A folding rotor arm of a survey aircraft hinges on this bracket, which stands between the hub's two plates. Datum: the hinge pin's axis, x outward, z up, in mm.
- Plates: inner faces at z −8 and +38. Two M3 screws come from each, at x −22, y ±17.5.
- Arm root: 26 wide, on a 4 × 40 dowel pin. It folds 90° down. Raised, its round end, 33.6 across and centred 19.5 above the pin, leans 7° and must stop against the bracket 8 inboard of the pin.
- Thrust: 50 N, 411 out along the arm.
- Lock: an upright 4 mm shoulder screw at x −22, its 7 mm head 14.5 under the top plate. A spring on that head, 6.5 across and 8 long when fitted, pushes up with 17 N.
- Two 3 mm leads and one 2 mm lead pass from the hub into the arm's end.
- Battery bays begin 36 inboard.
- 8,000 a year, outdoors.

The bracket has to join two plates, hold a hinge and stop the arm, while leads pass through its middle. That makes it an arch, and at 8,000 a year a die casting in A380 gives that shape with little machining.

Thrust makes 50 × 411 = 20.5 N m. The arm's end bears on the arch's brow about 32 mm above the pin, so brow and pin each take about 0.64 kN. The pin sits nearly 7 mm deep in each foot: 320 / (4 × 6.7) = 12 MPa.

The brow leans 7° to meet the arm's end squarely. Under it the arch is open for the leads, 28.8 mm wide at the lower plate and 27 mm at the brow. A boss in the roof seats the lock's spring and guides its screw in a 4.05 mm hole.

The fork is milled to 26.4 mm, which leaves 0.2 mm each side of the root, and the pin's hole is reamed 0.03 mm under size for a press fit. Posts at the sides carry M3 threads 8 mm deep. The back leans 3° so that the casting leaves its die.

The model, in CadQuery:

```python
"""Arm bracket."""

import math
import cadquery as cq

LEAD_IN = 0.5  # chamfer where a pin, bush or tube enters a bore, or a tongue its fork
PRESS = 0.03  # a dowel's hole is reamed this much under size
CAST_DRAFT, POCKET_DRAFT, CAST_WALL = 1, 2, 3  # die castings: degrees outside and on cores, degrees in pockets, and their webs
BORE_STOCK = 0.25
PLATE_T, HUB_MID, BAY_H = 1.5, 516, 23
UPPER_Z, LOWER_Z = HUB_MID + BAY_H, HUB_MID - BAY_H  # the plates' inner faces
DECK_Z = UPPER_Z + PLATE_T
HINGE_R, HINGE_Z, HINGE_PIN = 168, 501, 4
DIHEDRAL = 7
SLEEVE_FROM = -8
KEEL_W = 26
BRACKET_W, BRACKET_BACK, BRACKET_ARCH, BRACKET_NOSE = 40, 137, 528, 6.5
BRACKET_ROOM, BRACKET_POST_R, BRACKET_LEAN = 28.8, 3.9, 3  # the arch's width, the posts that take the screws, and the lean of its back
LOCK_R, BRACKET_SCREW_T, BRACKET_THREAD = 146, 17.5, 8
LOCK_GUIDE_D = 4.05
LOCK_BOSS_R = 5.3
LOCK_SHOULDER = 16
LOCK_SPRING_L = 8
PLAY = 0.2


def cos(degrees):
    return math.cos(math.radians(degrees))


def tan(degrees):
    return math.tan(math.radians(degrees))


LOCK_SEAT_Z = DECK_Z - LOCK_SHOULDER + LOCK_SPRING_L
low, high, lock = LOWER_Z - HINGE_Z, UPPER_Z - HINGE_Z, LOCK_R - HINGE_R  # measured from the hinge
screws = [(lock, s * BRACKET_SCREW_T) for s in (-1, 1)]


def bracket_side():
    """Seen along the hinge: the back leans for the die, the front as the arm's end does when it bears on it."""
    back = BRACKET_BACK - HINGE_R
    return [(back + (high - low) * tan(BRACKET_LEAN), high), (back, low), *[(SLEEVE_FROM / cos(DIHEDRAL) - z * tan(DIHEDRAL), z) for z in (low, high)]]


def bracket_room():
    """The hollow of the arch, behind the brow and round the boss of the lock."""
    arch, seat = BRACKET_ARCH - HINGE_Z, LOCK_SEAT_Z - HINGE_Z
    side = bracket_side()
    face = side[-1][0] + (high - arch) * tan(DIHEDRAL)
    profile = (
        cq.Workplane("XZ")
        .polyline([*side[:3], (face, arch), (face - 2.5, arch), (side[-1][0] - 2.5, high)])
        .close()
        .extrude(BRACKET_W, both=True)
    )
    web = face - 1 - lock
    boss_plan = (
        cq.Sketch()
        .push([(lock, 0)])
        .circle(LOCK_BOSS_R)
        .reset()
        .push([(lock + web / 2, 0)])
        .rect(web, CAST_WALL)
        .reset()
        .clean()
    )
    boss = cq.Workplane("XY", origin=(0, 0, arch)).placeSketch(boss_plan).extrude(high - arch, taper=-POCKET_DRAFT)
    # the lock spring's seat and its screw's guide
    guide = (
        cq.Workplane("XZ", origin=(lock, 0, 0))
        .polyline([(0, arch), (3.65, arch), (3.45, seat), (1.85, seat), (1.6, high), (0, high)])
        .close()
        .revolve(360, (0, 0), (0, 1))
    )
    return (
        cq.Workplane("XY", origin=(0, 0, low))
        .rect(100, BRACKET_ROOM)
        .extrude(high - CAST_WALL - low, taper=1.5)
        .faces(">Z")
        .edges("|X")
        .fillet(1.5)
        .intersect(profile)
        .cut(boss)
        .union(guide)
    )


def level_feet():
    """The fork of a corner arm's hinge, as cast."""
    gap = KEEL_W / 2 + PLAY - BORE_STOCK - (BRACKET_NOSE - low) * tan(CAST_DRAFT)
    length, top = BRACKET_NOSE + 12, BRACKET_NOSE - 0.2
    profile = (
        cq.Workplane("XZ")
        .moveTo(-20, low)
        .lineTo(BRACKET_NOSE + 0.5, low)
        .lineTo(BRACKET_NOSE + 0.5, top - 7.5)
        .tangentArcPoint((-7.5, 7.5))
        .lineTo(-20, top)
        .close()
        .extrude(BRACKET_W, both=True)
    )
    return (
        cq.Workplane("XY", origin=(0, 0, low))
        .pushPoints([(BRACKET_NOSE - length / 2, s * (BRACKET_W / 2 + gap) / 2) for s in (-1, 1)])
        .rect(length, BRACKET_W / 2 - gap)
        .extrude(BRACKET_NOSE - low, taper=CAST_DRAFT)
        .intersect(profile)
    )


def bracket_casting():
    """An arch between the plates, with the hinge in its feet and the arm's stop on its brow. Origin on a level hinge."""
    plan = (
        cq.Sketch()
        .rect(100, BRACKET_ROOM + 2 * CAST_WALL + 0.6)
        .push(screws)
        .circle(BRACKET_POST_R)
        .reset()
        .clean()
        .vertices(cq.selectors.BoxSelector((-40, -BRACKET_W, -1), (0, BRACKET_W, 1)))
        .fillet(1.5)
        .reset()
    )
    side = cq.Workplane("XZ").polyline(bracket_side()).close().extrude(BRACKET_W, both=True)
    return (
        cq.Workplane("XY", origin=(0, 0, low))
        .placeSketch(plan)
        .extrude(high - low, taper=CAST_DRAFT)
        .intersect(side)
        .union(level_feet())
        .cut(bracket_room())
    )


# the fork, with its lead-in at the foot
fork_w = KEEL_W + 2 * PLAY
fork = cq.Workplane("XY", origin=(0, 0, low)).box(40, fork_w, BRACKET_NOSE - low, centered=(True, True, False))
fork_lead_in = (
    cq.Workplane("YZ")
    .polyline([
        (-fork_w / 2 - LEAD_IN, low),
        (fork_w / 2 + LEAD_IN, low),
        (fork_w / 2, low + LEAD_IN),
        (-fork_w / 2, low + LEAD_IN),
    ])
    .close()
    .extrude(20, both=True)
)

# the hinge pin's bore, with a lead-in at each end
pin_r, pin_end = (HINGE_PIN - PRESS) / 2, BRACKET_W / 2
pin = (
    cq.Workplane("XY")
    .polyline([
        (0, -pin_end),
        (pin_r + LEAD_IN, -pin_end),
        (pin_r, -pin_end + LEAD_IN),
        (pin_r, pin_end - LEAD_IN),
        (pin_r + LEAD_IN, pin_end),
        (0, pin_end),
    ])
    .close()
    .revolve(360, (0, 0), (0, 1))
)

bracket = bracket_casting().cut(fork).cut(fork_lead_in).cut(pin)

# tapped holes, from above and below
for z, depth in ((high, -BRACKET_THREAD), (low, BRACKET_THREAD)):
    bracket = bracket.cut(cq.Workplane("XY", origin=(0, 0, z)).pushPoints(screws).circle(1.5).extrude(depth))

# the lock's guide
bracket = bracket.cut(cq.Workplane("XY", origin=(lock, 0, low - 1)).circle(LOCK_GUIDE_D / 2).extrude(high - low + 2))

result = bracket
```
